- Purpose: covers the heating mat and foam round an upright resin tank, so that nobody touches them and resin doesn't soak in.
- Datum: the tank's axis and the top of the deck on which it stands.
- Foam: 308.2 mm outside diameter, from 42 to 178 mm high.
- Above: a ring welded to the tank, 310 mm outside diameter, underside at 180 mm. Below: the flat deck.
- One level-gauge cock passes out radially, with its axis 56 mm high. Where it crosses the cover it is 14 mm in diameter; its hexagon, 17 mm across flats, ends up inside the cover and its barrel outside, 1.5 mm clear of it. It is screwed in afterwards. Mat and foam leave a gap for it, 36 mm wide over their full height.
- The cover goes on from below, before the tank is bolted to the deck.
- Heat: the mat reaches 80 °C behind 30 mm of foam. No other load than knocks.
- 120 a year.

Ring and deck already hold the cover at both ends, so it needs no fasteners of its own. It is a plain cylinder, 310 mm outside to match the ring and 179.7 mm high, trapped with 0.3 mm of play.

I make it from 0.91 mm DC01 steel: a laser-cut strip, rolled, welded along one seam and powder-coated. The foam backs most of it, so the sheet can be thin, and the 308.2 mm bore just takes the foam.

The cock needs an opening. A notch from the lower edge, 32 mm wide, would leave an opening 49 mm high below the cock, through which fingers reach the hot tank wall and the mat's edges, and resin reaches the foam. So I cut a round hole of 24 mm in the same flat blank, centred 56 mm above the lower edge; that is enough, as the cock is screwed in after the cover is on.

The hole passes the hexagon, 19.6 mm across its corners, and leaves 5 mm round the body, too little for a finger but enough for resin that runs down the cover. So this gap is closed too, with a washer of 1 mm EPDM sheet, 13 mm inside and 34 mm outside, which fits in the 1.5 mm between cover and barrel. It is stretched over the hexagon onto the body before the cock goes in, laps the hole by 5 mm all round, and is bedded on the cover in sealant. The cock is tightened by its barrel, outside the cover, before the sealant sets.

CAD program (CadQuery, mm):

```python
"""Jacket."""

from math import cos, radians, sin
import cadquery as cq

JACKET_T = 0.91
JACKET_D = 310
JACKET_H = 180
LEVEL_AZ = -88
COCK_HOLE, COCK_Z = 24, 56  # passes the cock's hexagon; a rubber washer closes the gap round its body


def polar(r, angle, z=0):
    return cq.Vector(r * cos(radians(angle)), r * sin(radians(angle)), z)


cock_plane = cq.Plane(origin=(0, 0, COCK_Z), xDir=(0, 0, 1), normal=polar(1, LEVEL_AZ))
cock_hole = cq.Workplane(cock_plane).circle(COCK_HOLE / 2).extrude(JACKET_D)

result = (
    cq.Workplane("XY")
    .circle(JACKET_D / 2)
    .circle(JACKET_D / 2 - JACKET_T)
    .extrude(JACKET_H - 0.3)
    .cut(cock_hole)
)
```
